- Guides and supports the rear leg of a sliding guard hoop on a picker's platform.
- Datum: underside of the platform's side tube, which is 90 mm high. The post is welded to that tube's outer face.
- Hoop leg: round tube, 25 mm in diameter. Its lower end is 439 mm above the datum when the hoop is down, 689 mm when it is up.
- The hoop's bend starts 917 mm above the datum when it is down.
- A picker may push sideways with 500 N at the hoop's top, 1,217 mm above the datum when raised. This leg may have to take it alone.
- Rain must not collect inside.
- 400 a year.

Square tube of 30 × 30 × 2 mm has a 26 mm opening, so the 25 mm leg slides in it with half a millimetre on each side and needs no guide bushes. Its flat side also lies against the platform's side tube, where it is easy to weld.

The post is sawn to 874 mm. That ends it 43 mm below the hoop's bend when the hoop is down, and keeps 185 mm of the leg inside when it is up.

The weakest place is just above the side tube: 500 N × 1,127 mm = 563 N·m, about 310 MPa. This is why it is S355; S235 would yield. The margin is small, and any share that the hoop's front leg takes adds to it.

There are no holes or caps. Both ends are open, and water runs out at the bottom.

CAD program (CadQuery, mm):

```python
"""Hoop post."""

import cadquery as cq

DECK_SIDE = (50, 90, 3)
SLEEVE = (30, 30, 2)
DECK = 605
DECK_T = 4
DECK_UNDER = DECK - DECK_T
DECK_LOW = DECK_UNDER - DECK_SIDE[1]
HOOP_POST_TOP = 1385


def box_tube(section, length):
    """Rectangular tube along X, centred on the origin."""
    w, h, wall = section
    outer = cq.Workplane("YZ").box(w, h, length).edges("|X").fillet(2 * wall)
    bore = (
        cq.Workplane("YZ")
        .box(w - 2 * wall, h - 2 * wall, length)
        .edges("|X")
        .fillet(wall)
    )
    return outer.cut(bore)


section = SLEEVE
length = HOOP_POST_TOP - DECK_LOW

result = box_tube(section, length)
```
